Background: a tandem brake master cylinder has two pistons in one bore. This ring is used twice, once to part the two circuits and once to close the rear end.

Requirements:
- Fits a groove in the bore, 27.5 mm in diameter and 4.5 mm wide, and seals on a piston 22.14 mm across that slides up to 36 mm.
- Holds 100 bar from one side in use, 150 bar at proof.
- Also holds vacuum from either side while the brakes are filled.
- At assembly one piston enters from the pressure side. Its flat nose is 21.3 mm across and widens to full size over 1.5 mm. It must not catch the ring.
- Low drag: springs return both pistons with only 60 N.
- DOT 4 fluid, −40 to 120 °C.
- Yearly need: 600,000.

Pressure comes from one side but vacuum from both, so a plain lip is not enough. I choose a U-ring in EPDM, compression moulded and parted at the lips' end faces, clear of the sealing bands.

The lips are 0.3 mm oversize on each side, and pressure in the channel spreads them. Near the heel a narrow band is squeezed 0.15 mm on each side, which holds vacuum either way. The flanks between band and lips stand clear, to limit drag. I estimate about 12 N a piston with its seals wet, to be tested.

The last 0.3 mm of each lip is bevelled. That opens the free ring's mouth to 22.1 mm. Before the piston is in, the groove presses the ring inward, by 0.15 mm a side at the band and at most 0.3 mm at the lips, so the mouth closes to between 21.5 and 21.8 mm. The 21.3 mm nose still enters, with 0.1 to 0.25 mm to spare all round. The ring is 3.9 mm wide in the 4.5 mm groove, which leaves the lips' ends free. A 1.6 mm web joins them.

CAD program (CadQuery, mm):

```python
"""Lip seal. A U-ring, drawn free, with its heel at z = 0. The heel is squeezed between piston and groove, so it also holds the vacuum of filling."""

import cadquery as cq

BORE = 25.4 * 7 / 8
GROOVE_D = 27.5
SEAL_WEB = 1.3
U_RING_W, LIP_FLAT, LIP_BEVEL = 3.9, 0.3, 0.3  # the bevel leads the secondary piston's nose into the separating seal, whose lips face it
LIP_SQUEEZE, HEEL_SQUEEZE = 0.3, 0.15  # a side; wet, the seals drag about 12 N on each piston
PISTON_D = BORE - 0.09

r, rim, end = PISTON_D / 2, GROOVE_D / 2, U_RING_W
floor = SEAL_WEB + 0.3
flank = [(-0.15, 0), (HEEL_SQUEEZE, 0.5), (HEEL_SQUEEZE, 0.8), (-0.15, SEAL_WEB), (-0.1, end - 1.3),
         (LIP_SQUEEZE, end - LIP_BEVEL - LIP_FLAT), (LIP_SQUEEZE, end - LIP_BEVEL), (LIP_SQUEEZE - LIP_BEVEL, end), (-0.55, end), (-1, floor)]
seal = (
    cq.Workplane("XZ")
    .polyline([(rim + u, z) for u, z in flank] + [(r - u, z) for u, z in reversed(flank)])
    .close()
    .revolve(360, (0, 0, 0), (0, 1, 0))
    # round both corners at the bottom of the U
    .edges("%CIRCLE")
    .filter(lambda e: abs(e.Center().z - floor) < 0.01)
    .fillet(0.3)
)

result = seal
```
